A sleeved wire bundle, 3.7 mm thick and with its plugs already on, passes through the middle of a round circuit board and on into a turning tube. There it is twisted by up to 175° each way. A clip must hold the bundle on the axis at the board, so that no twist reaches the plug. The board is 1.6 mm thick, with a 12 mm hole; a round notch of 1.95 mm diameter is centred on the hole's edge. The turning tube ends 4.7 mm below the board's top face. The clip is fitted from above by hand. Three go into each robot arm, 6,000 a year.

Because the plugs are already on, the clip has to go round the bundle from the side. I make it a bush with a 3 mm slit, through which the sleeved wires pass when squeezed flat. The same slit lets the bush close as it snaps into the board.

Its barbs stand out 0.3 mm a side and catch with 0.2 mm of play under the board. A 14 mm flange stops it on top. The tip ends 3.2 mm below the board's top face, which leaves 1.5 mm to the turning tube. A 1.8 mm key in the board's notch takes the twist, which a round snap fit would not.

Above the flange, a saddle spans 100° of the bundle, square to the slit. A cable tie binds the bundle to it, and a groove in its back, 2.8 mm wide, keeps the tie in place. PA6 is tough enough for the snap, and the part is moulded in one piece.

The part in CadQuery (millimetres):

```python
"""Small wire clip."""

from math import radians
import cadquery as cq

BOARD = 1.6
BARB, BARB_PLAY, CLIP_WEB, CLIP_SLIT, CLIP_KEY = 0.3, 0.2, 1.5, 3, 1.8  # of the slit bush that snaps into the board
SADDLE, SADDLE_ARC, SADDLE_WALL, TIE_GROOVE = 5.6, 100, 2.2, (2, 4.8, 0.7)  # on that bush; the tie's groove: from, to, depth


def chamfered(corners):
    """A closed outline; a corner (u, v, c) is broken by a chamfer c."""
    points = []
    for before, corner, after in zip(corners[-1:] + corners[:-1], corners, corners[1:] + corners[:1]):
        here = cq.Vector(*corner[:2])
        ends = [here + (cq.Vector(*other[:2]) - here).normalized() * corner[2] for other in (before, after)] if corner[2:] else [here]
        points += [(p.x, p.y) for p in ends]
    return points


def half_section(profile):
    """Half section of a round piece from (diameter, z) corners."""
    return cq.Workplane("XZ").polyline(chamfered([(d / 2, *rest) for d, *rest in profile])).close()


def barbed(hole, sheet):
    """The outside of a bush that snaps into a hole, from its tip up to its flange."""
    catch = -sheet - BARB_PLAY
    return [(hole - 0.6, catch - 1.4), (hole + 2 * BARB, catch - 0.3), (hole + 2 * BARB, catch), (hole, catch), (hole, 0)]


def saddle_sector(profile):
    sector = half_section(profile).revolve(SADDLE_ARC, (0, 0, 0), (0, 1, 0))
    return sector.rotate((0, 0, 0), (0, 0, 1), 90 - SADDLE_ARC / 2)


seat, bundle = 12, 3.7
outside, back, (start, end, depth) = barbed(seat, BOARD), bundle + 2 * SADDLE_WALL, TIE_GROOVE

bush = half_section([
    (seat - 2.6, outside[0][1]), *outside, (seat + 2, 0), (seat + 2, CLIP_WEB), (bundle + 2, CLIP_WEB),
    (bundle + 2, 0, 0.4), (seat - 2.8, 0),
]).revolve(360, (0, 0, 0), (0, 1, 0))
slit = cq.Workplane("XY").box(seat, CLIP_SLIT, 10, centered=(False, True, True))
key = cq.Workplane("XY", origin=(-seat / 2, 0, 0)).circle(CLIP_KEY / 2).extrude(-BOARD - BARB_PLAY)
saddle = saddle_sector([
    (bundle, 0, 0.4), (back, 0), (back, start), (back - 2 * depth, start), (back - 2 * depth, end), (back, end),
    (back, SADDLE), (bundle + 0.2, SADDLE, 0.4),
])

result = bush.cut(slit).union(key).union(saddle)
```
